- Job: the rolling shell of an undriven conveyor roller. Boxes ride on it, so it may not rust or leave oil.
- Datum: mid-length, on the axis.
- It holds a bearing cup at each end, 38.05 mm outside. The cup's open edge, 1 mm wide, faces inward at 194.5 mm; its closed rim is at 209.5 mm, with a 3 mm outer corner radius. Eight notches cut the inner half of that edge.
- The cups must turn with the shell and stay put endwise in both directions. A spring pushes outward with up to 17 N.
- Load: 500 N at mid-length, carried at ±201.5 mm.
- Outside diameter: 36 to 45 mm. Nothing beyond ±210.5 mm, where rail clearance begins.
- Keep a 13 mm passage for the axle and its spring.
- Mass: 0.65 kg at most.
- 50,000 a year.

The load is light for a shell this wide: 500 × 403 / 4 over a section modulus of 1683 mm³ is 30 MPa in 40 x 1.5 tube. So the ends and the mass choose the wall. With 1.5 mm, a 38 mm counterbore leaves a 0.5 mm step for the cup's edge and a 1 mm lip to fold. A 2 mm wall would pass 0.7 kg.

I use stock mild steel tube, sawn, faced and counterbored at both ends, then zinc plated. The cup goes in 0.05 mm tight before plating is counted, so it turns with the shell. The square step, with only a 0.2 mm corner radius, stops it going inward.

After fitting, each lip is curled through 55° on a 3 mm inside radius, which matches the cup's corner and traps it. The curled ends reach 209.7 mm, inside the limit.

The part in FreeCAD (millimetres):

```python
"""Tube. Counterbored tube, both ends curled over the casings."""

import math

import FreeCAD as App
import Part
from FreeCAD import Vector

TUBE_D = 40
TUBE_WALL = 1.5  # EN 10305-3 tube 40 x 1.5
SEAT_D, SEAT_R = 38, 0.2  # counterbore with a square step for the casing's edge
CURL_ANGLE, LIP_CHAMFER = 55, 0.2
OVER_HUBS = 424  # 1 of play between rails 425 apart
HUB_TOP = 10.5
CASING_TOP = 8
CORNER_R = 3
LUG_H = 1
SKIRT_H = CASING_TOP - CORNER_R
CASING_BACK = -SKIRT_H - 2 * LUG_H
BALL_PLANE = OVER_HUBS / 2 - HUB_TOP
SEAT_START = BALL_PLANE + CASING_BACK
CURL_START = BALL_PLANE + CASING_TOP - CORNER_R
LIP_T = (TUBE_D - SEAT_D) / 2


def polar(centre, radius, angle):
    """Point in the XZ plane, angle in radians from +X towards +Z."""
    return centre + Vector(radius * math.cos(angle), 0, radius * math.sin(angle))


def arc(centre, radius, start, end):
    points = [polar(centre, radius, a) for a in (start, (start + end) / 2, end)]
    return Part.Arc(*points).toShape()


centre = Vector(SEAT_D / 2 - CORNER_R, 0, CURL_START)
curl = math.radians(CURL_ANGLE)
inside_r = CORNER_R
outside_r = CORNER_R + LIP_T
inside_end = curl - LIP_CHAMFER / inside_r
outside_end = curl - LIP_CHAMFER / outside_r
seat_centre = Vector(SEAT_D / 2 - SEAT_R, 0, SEAT_START + SEAT_R)
bore_r = TUBE_D / 2 - TUBE_WALL

# One end of the section, from the outside of the curl to the bore
lip = Part.makePolygon([
    polar(centre, outside_r, outside_end),
    polar(centre, outside_r - LIP_CHAMFER, curl),
    polar(centre, inside_r + LIP_CHAMFER, curl),
    polar(centre, inside_r, inside_end),
])
end = [
    arc(centre, outside_r, 0, outside_end),
    *lip.Edges,
    arc(centre, inside_r, inside_end, 0),
    Part.makeLine(Vector(SEAT_D / 2, 0, CURL_START), Vector(SEAT_D / 2, 0, SEAT_START + SEAT_R)),
    arc(seat_centre, SEAT_R, 0, -math.pi / 2),
    Part.makeLine(Vector(SEAT_D / 2 - SEAT_R, 0, SEAT_START), Vector(bore_r, 0, SEAT_START)),
]
other_end = [e.mirror(Vector(0, 0, 0), Vector(0, 0, 1)) for e in reversed(end)]
bore = Part.makeLine(Vector(bore_r, 0, SEAT_START), Vector(bore_r, 0, -SEAT_START))
outside = Part.makeLine(Vector(TUBE_D / 2, 0, -CURL_START), Vector(TUBE_D / 2, 0, CURL_START))

section = Part.Face(Part.Wire([*end, bore, *other_end, outside]))
tube = section.revolve(Vector(0, 0, 0), Vector(0, 0, 1), 360)

result = tube
Part.show(result)
```
